The bell is the outer, turning shell of a drone motor: it joins magnets, shaft and propeller. Heights are from the motor's mounting face, in mm.
- Magnet ring: 72 outside, 21 high, from 6 to 27, bonded in.
- The fixed flange below ends at 3; the windings reach up to 28.
- A spacer on the upper bearing meets the bell at 29.
- Shaft: 8.03 where it is pressed in. Its 12 mm head rests on the bell's top.
- Propeller: seats at 38 on a face 30 across, with four M3 screws on a 22 circle.
- Thrust 85 N upward, torque 2.7 N m, up to 4,600 rpm.
- Cooling air leaves through the bell; the inlet is 570 mm2.

1,200 are needed a year. They run in rain and spray drift.

Ring seat, shaft bore and propeller face must run true to each other at 4,600 rpm, so I turn them on one blank of 6061-T6 and mill only the vents and threads.

The shell is 75 mm across, which leaves 1.5 mm of wall round the ring. Its rim starts at 4, 1 mm clear of the fixed flange. The ring goes in from below and stops on a ledge at 27.

The end wall is 3 mm thick, from 29 to 32, so the windings clear it by 1 mm. Eight 5 mm spokes carry the torque: about 14 N each, near 8 MPa in bending. The windows between them open about 1,550 mm2, so the outlet doesn't throttle the inlet.

A 30 mm hub rises to 38 and gives the shaft a 9 mm long bore. Torque passes straight from shell to propeller screws. Thrust lifts the shaft by its head, so the press fit carries neither.

The model, in FreeCAD:

```python
"""Motor bell."""

import math
import FreeCAD as App
import Part
from FreeCAD import Vector

GLUE = 0.05
LEAD_IN = 0.8
MOTOR_D = 75
MOTOR_H = 32
BEARING = (8, 16, 5)
RING_D = 72
RING_H = 21
RING_Z = 6
BELL_RIM, BELL_CAP, BELL_HUB, PROP_PCD = 4, 3, (30, 38), 22
SPOKES, SPOKE_W, VENT_RS = 8, 5, (18, 32)


def sin(degrees):
    return math.sin(math.radians(degrees))


def cos(degrees):
    return math.cos(math.radians(degrees))


def polar(r, degrees):
    return r * cos(degrees), r * sin(degrees)


def turned(points):
    """The half section (r, z) of a round piece, revolved about Z."""
    outline = [Vector(r, 0, z) for r, z in points]
    face = Part.Face(Part.makePolygon(outline + outline[:1]))
    return face.revolve(Vector(0, 0, 0), Vector(0, 0, 1), 360)


def ring_of(count, pcd, start=0):
    return [polar(pcd / 2, start + 360 * k / count) for k in range(count)]


BELL_UNDER = MOTOR_H - BELL_CAP
BELL_OUTSIDE = [(MOTOR_D / 2, BELL_RIM), (MOTOR_D / 2, MOTOR_H - 1.5), (MOTOR_D / 2 - 1.5, MOTOR_H), (BELL_HUB[0] / 2, MOTOR_H),
                (BELL_HUB[0] / 2, BELL_HUB[1] - 0.5), (BELL_HUB[0] / 2 - 0.5, BELL_HUB[1])]
BELL_INSIDE = [(BEARING[0] / 2 + LEAD_IN, BELL_HUB[1]), (BEARING[0] / 2, BELL_HUB[1] - LEAD_IN), (BEARING[0] / 2, BELL_UNDER), (RING_D / 2 - 1, BELL_UNDER),
               (RING_D / 2 - 1, RING_Z + RING_H), ((RING_D + GLUE) / 2, RING_Z + RING_H), ((RING_D + GLUE) / 2, BELL_RIM + 0.4), ((RING_D + GLUE) / 2 + 0.4, BELL_RIM)]
PROP_HOLES = ring_of(4, PROP_PCD, 45)

bell = turned(BELL_OUTSIDE + BELL_INSIDE)

base = Vector(0, 0, BELL_UNDER)
vents = Part.makeCylinder(VENT_RS[1], BELL_CAP, base).cut(Part.makeCylinder(VENT_RS[0], BELL_CAP, base))
for k in range(SPOKES):
    spoke = Part.makeBox(MOTOR_D / 2, SPOKE_W, BELL_CAP + 2, Vector(0, -SPOKE_W / 2, BELL_UNDER - 1))
    spoke.rotate(Vector(0, 0, 0), Vector(0, 0, 1), 360 * k / SPOKES)
    vents = vents.cut(spoke)

# round the upright corners of each vent
cutters = [v.makeFillet(3.5, [e for e in v.Edges if e.BoundBox.ZLength > BELL_CAP / 2]) for v in vents.Solids]
cutters += [Part.makeCylinder(3 / 2, BELL_HUB[1] - BELL_UNDER + 2, Vector(x, y, BELL_UNDER - 1)) for x, y in PROP_HOLES]
for cutter in cutters:
    bell = bell.cut(cutter)

result = bell.removeSplitter()
Part.show(result)
```
